A classroom robot's turning head needs one piece that carries its range finder, rides on its servo and gives it a friendly animal face. Measure from the pan axis and the piece's underside.

The servo hangs shaft down on the axis. Its body, 11.8 × 22.2 mm, passes through with its middle 5.2 mm ahead; its lugs rest on top, with M2 screws 8.8 mm behind and 19.2 mm ahead.

The range finder's upright board has its front 26 mm ahead. Two 16.4 mm cans point forward, 26.6 mm apart and 20.2 mm up. Four M1.4 screws form a 45 × 18.5 mm rectangle centred 20.6 mm up. A 10.2 × 3.8 mm crystal projects at 12.3 mm, and a 9.2 mm row of solder joints at 30 mm.

The head turns 90° each way past a board edge 28 mm behind the axis, 4.5 to 6.1 mm up. Pupils may pull the top with 5 N. 4,000 a year.

One bent sheet does both jobs, so the head needs no separate bracket. I laser-cut it from 2 mm acrylic and bend it hot once, with a 4 mm inside radius. At 4,000 a year this avoids a mould, and the ears and cheeks cost only cutting time.

The foot stays flat. Its 12.2 × 22.6 mm window passes the servo, with 2.2 mm holes for the lug screws. The upright face, about 60 mm wide and 51 mm high, has two 17 mm eye holes that clear the cans by 0.3 mm all round. Slots below and above them clear the crystal and the solder joints, so the range finder's board lies flat on the back.

The chin is 26.8 mm to each side at the bend and passes the fixed board edge by 1.2 mm; the cheeks widen only above it. A 5 N pull at the ears gives about 250 N mm, or 12 MPa beside the servo window. The thinnest places are the 1.6 mm webs between window and lug holes, and between the eye holes and the lower slot.

The part in CadQuery (millimetres):

```python
"""Face plate."""

import math
import cadquery as cq

FACE_T, FACE_Y, BEND_R = 2, -28, 4
CHIN_HALF, FOOT_HALF = 26.8, 22.3
CHEEK, EAR_NOTCH, EAR_ROOT = (30.2, 18), (26, 33.3), (7.8, 33.3)
EAR = [(28.4, 40), (29.5, 46.5), (28.2, 50.1), (24.8, 51), (18.8, 49.4), (12.9, 45.6), (10.1, 40.4)]
FOOT_SIDE_Y, FOOT_END = -7, (7, 13)
EYE_Z = 20.2
EYE_PITCH = 26.6
EYE_HOLE = 17
NOSE_Z = 12.3
NOSE_SLOT = (12, 4.8)
BROW_Z, BROW_SLOT = 30, (10.4, 3)
FACE_SCREWS, FACE_SCREW_Z, FACE_SCREW_HOLE = (45, 18.5), 20.6, 1.6
SERVO, SERVO_AXIS = (22.2, 11.8, 23.6), 5.9  # 9 g servo, 31 high over its spline
SERVO_HOLES = 28
M2_CLEAR = 2.2
SERVO_Y = SERVO_AXIS - SERVO[0] / 2
sin, cos = (lambda a, f=f: f(math.radians(a)) for f in (math.sin, math.cos))


def turned(point, angle):
    return (point[0] * cos(angle) - point[1] * sin(angle), point[0] * sin(angle) + point[1] * cos(angle))


def row(ways, pitch, at=(0, 0), turn=0):
    """Hole centres in a row at an even pitch, with the row's middle at the given place and turned by an angle in degrees."""
    return [tuple(a + b for a, b in zip(at, turned(((k - (ways - 1) / 2) * pitch, 0), turn))) for k in range(ways)]


BEND_Y, BEND_Z = FACE_Y + FACE_T + BEND_R, FACE_T + BEND_R
SERVO_HOLES_AT = row(2, SERVO_HOLES, (0, SERVO_Y), 90)


def face_plate():
    """The upright part of the face, in x and height."""
    return (
        cq.Workplane("XZ", origin=(0, FACE_Y, 0))
        .moveTo(0, BEND_Z)
        .lineTo(CHIN_HALF, BEND_Z)
        .threePointArc(CHEEK, EAR_NOTCH)
        .spline([*EAR, EAR_ROOT], includeCurrent=True)
        .lineTo(0, EAR_ROOT[1])
        .close()
        .extrude(-FACE_T)
        .mirror("YZ", union=True)
        .pushPoints(row(2, EYE_PITCH, (0, EYE_Z)))
        .hole(EYE_HOLE)
        .pushPoints([(0, NOSE_Z)])
        .slot2D(*NOSE_SLOT)
        .cutThruAll()
        .pushPoints([(0, BROW_Z)])
        .slot2D(*BROW_SLOT)
        .cutThruAll()
        .center(0, FACE_SCREW_Z)
        .rarray(*FACE_SCREWS, 2, 2)
        .hole(FACE_SCREW_HOLE)
    )


def foot_plate():
    side = [(FOOT_HALF, BEND_Y), (FOOT_HALF, FOOT_SIDE_Y), FOOT_END]
    return (
        cq.Workplane("XY")
        .polyline(side + [(-x, y) for x, y in side[::-1]])
        .close()
        .extrude(FACE_T)
        .edges("|Z and (not <Y)")
        .fillet(4)
        .pushPoints([(0, SERVO_Y)])
        .rect(SERVO[1] + 0.4, SERVO[0] + 0.4)
        .cutThruAll()
        .pushPoints(SERVO_HOLES_AT)
        .circle(M2_CLEAR / 2)
        .cutThruAll()
    )


sections = []
for angle in range(0, 91, 15):
    outward = cq.Vector(0, -sin(angle), -cos(angle))
    plane = cq.Plane(
        origin=cq.Vector(0, BEND_Y, BEND_Z) + outward * (BEND_R + FACE_T / 2),
        xDir=cq.Vector(1, 0, 0),
        normal=cq.Vector(1, 0, 0).cross(outward),
    )
    width = 2 * (FOOT_HALF + (CHIN_HALF - FOOT_HALF) * angle / 90)
    sections.append(cq.Workplane(plane).rect(width, 2 * FACE_T).val())
taper = cq.Workplane(obj=cq.Solid.makeLoft(sections))

bend = (
    cq.Workplane("YZ", origin=(0, BEND_Y, BEND_Z))
    .circle(BEND_R + FACE_T)
    .circle(BEND_R)
    .extrude(CHIN_HALF + 1, both=True)
    .intersect(taper)
)

result = bend.union(foot_plate()).union(face_plate())
```
